The piston turns air at up to 10 bar into 1,650 N either way in a 50 mm hard-anodised bore, without oil, 3,000 a year. Measured from its middle plane, the elastic buffers on its two faces must end at ±16.8 mm to give the right stroke; each is 5 mm thick and 36 mm across, needs room to bulge, and should stand 1.5 mm proud. A 13.97 mm stud passes through, and a cushion sleeve with an end face 22.4 mm across is clamped against each side with 11.7 kN; the piston also carries two 50 x 40 x 7 mm U-cups, a split magnet ring 38 x 46 x 5 mm, a slit plastic guide band 47 mm inside and 8.8 mm wide, and a 14 x 2 mm O-ring against the stud.

Buffers ending at 16.8 mm and 5 mm thick put their seats 11.8 mm from the middle, so the clamped web is 23.6 mm. The rims go on to 15.3 mm and leave each buffer 1.5 mm proud, in a dish 37 mm wide that gives it room to bulge.

The guide band sits in the middle, over the magnet, so one place on the circumference serves both. The U-cups lie either side, in 7.5 mm grooves with a 40 mm root. The body is 49.4 mm across and the band 49.9 mm, so aluminium never rubs on the bore. The lips outside the U-cups fall back 0.3 mm, so no blow reaches them.

The stud's O-ring sits in a counterbore in one seat. That leaves about 145 mm² under the sleeve: 11,700 / 145 = 81 MPa, well within 6061-T6. I turn bore, lands and all grooves in one chucking, because they must be concentric, then the second face.

The model, in FreeCAD:

```python
"""Piston."""

import FreeCAD as App
import Part
from FreeCAD import Vector

BORE = 50
STROKE = 100
OVERTRAVEL = 0.4  # keeps the stroke within +2/-0 whatever the pieces' tolerances
TRAVEL = STROKE + OVERTRAVEL
BODY_LENGTH = 106 + STROKE
EDGE = 0.3
CAP_LENGTH = 30
SPIGOT_LENGTH = 6
BARREL_LENGTH = BODY_LENGTH - 2 * CAP_LENGTH
PISTON_REACH = BARREL_LENGTH - 2 * SPIGOT_LENGTH - TRAVEL  # over its two buffers
BUFFER_D = 36
BUFFER_THICK = 5
BUFFER_PROUD = 1.5
PISTON_LENGTH = PISTON_REACH - 2 * BUFFER_PROUD
PISTON_WEB = PISTON_REACH - 2 * BUFFER_THICK
PISTON_D, PISTON_END_D = 49.4, 47.5
DISH_D, LIP_RELIEF = BUFFER_D + 1, 0.3  # room for the buffer to bulge; the lips fall away, so that no blow reaches them
CUP_ROOT = 40
CUP_GROOVE = 7.5
CUP_Z = 6
BAND_ROOT, BAND_GROOVE = 47, 9
MAGNET_ROOT = 38
MAGNET_GROOVE = 5.3
STUD_BORE = 14
STUD_RING_SEAT = 17.2
STUD_RING_DEPTH = 2.7


def half_section(*points):
    """A round piece's half section through (diameter, z) points, to be revolved about z."""
    corners = [Vector(d / 2, 0, z) for d, z in points]
    return Part.Face(Part.makePolygon(corners + corners[:1]))


def revolve(section):
    return section.revolve(Vector(0, 0, 0), Vector(0, 0, 1), 360)


def groove(inner_d, outer_d, start, width):
    return half_section((inner_d, start), (outer_d, start), (outer_d, start + width), (inner_d, start + width))


def dish_profile():
    """The buffer's seat in each face of the piston, from the face inward."""
    face = PISTON_LENGTH / 2
    return [(DISH_D + 2 * EDGE, face), (DISH_D, face - EDGE), (DISH_D, PISTON_WEB / 2)]


def lip_profile():
    """The lip that keeps a U-cup in, from the piston's face outward."""
    face = PISTON_LENGTH / 2
    return [(CUP_ROOT, face), (PISTON_END_D - 2 * EDGE, face - LIP_RELIEF), (PISTON_END_D, face - LIP_RELIEF - EDGE)]


floor = PISTON_WEB / 2
half = revolve(half_section((STUD_BORE, 0), (PISTON_D, 0), (PISTON_D, CUP_Z), (PISTON_END_D, CUP_Z), *lip_profile()[::-1], *dish_profile(), (STUD_BORE + 2 * EDGE, floor), (STUD_BORE, floor - EDGE)))
half = half.cut(revolve(groove(CUP_ROOT, BORE, CUP_Z, CUP_GROOVE))).removeSplitter()
piston = half.fuse(half.mirror(Vector(0, 0, 0), Vector(0, 0, 1)))
piston = piston.cut(revolve(groove(BAND_ROOT, BORE, -BAND_GROOVE / 2, BAND_GROOVE)))
piston = piston.cut(revolve(groove(MAGNET_ROOT, BORE, -MAGNET_GROOVE / 2, MAGNET_GROOVE)))
piston = piston.cut(Part.makeCylinder(STUD_RING_SEAT / 2, STUD_RING_DEPTH, Vector(0, 0, floor - STUD_RING_DEPTH)))
piston = piston.cut(Part.makeCone(STUD_RING_SEAT / 2, STUD_RING_SEAT / 2 + EDGE, EDGE, Vector(0, 0, floor - EDGE)))

result = piston
Part.show(result)
```
